An electrical contactor box has to stand beside a cable winch on a ship's deck, carried by the winch's skid. One is needed a year.

Measure outward from the centreline of the skid beam, on its top face.
- The beam is 250 wide, so its edge lies at 125. Its corners are rounded to 20, so its top is flat only to 105. It is steel and may be welded to.
- The box is centred at 320. Its foot is 300 × 300 and its mass 45 kg.
- It has two M16 threads in its foot, at 230 and 410, reached from below.
- Allow three times the weight for the ship's motion.
- Salt spray; the box must not rock.

This is a short cantilever, so a flat plate is enough. It is plasma-cut from 15 mm S355, 480 × 320, with two 17.5 holes for the box's screws.

The plate starts at the beam's centreline and so laps it by 125 mm, 105 of them on the flat, which gives the weld a long hold. It ends at 480, 10 mm beyond the box; the width also leaves 10 mm each side.

The box's weight acts 215 mm outside the end of the beam's flat. Three times 45 kg gives 285 Nm there, and three times the 14 kg of plate that overhangs adds 78 Nm. Over a section of 320 × 15 that is 30 MPa, so no rib is needed underneath, and a spanner reaches both screws freely.

The model, in CadQuery:

```python
"""Contactor shelf.

x runs outward from the box's centre, so the beam's centreline lies at x = -320; the beam's top face is at z = -7.5.
"""

import cadquery as cq


def box(w, h, wall):
    return {"type": "box", "w": w, "h": h, "wall": wall, "r": 2 * wall}


CLEAR = {3: 3.4, 6: 6.6, 8: 9, 12: 13.5, 16: 17.5, 20: 22, 24: 26}
TIE_L = 2000
PUMP_SKID = (TIE_L, 500, 15)
REEL_Y = 11600
REEL_STAND_X = 700
REEL_SKID = box(250, 600, 10)
CONTACTOR_AT = (1020, REEL_Y + 1000, REEL_SKID["h"] + PUMP_SKID[2])


def plate(corners, thickness, d, centres):
    """A flat plate about z = 0, less its holes."""
    return (
        cq.Workplane("XY")
        .polyline(corners)
        .close()
        .pushPoints(centres)
        .circle(d / 2)
        .extrude(thickness / 2, both=True)
    )


STARTER_BOLTS = [(-90, 0), (90, 0)]


def make_contactor_shelf():
    reach = CONTACTOR_AT[0] - REEL_STAND_X
    corners = [(-reach, -160), (160, -160), (160, 160), (-reach, 160)]
    return plate(corners, PUMP_SKID[2], CLEAR[16], STARTER_BOLTS)


result = make_contactor_shelf()
```
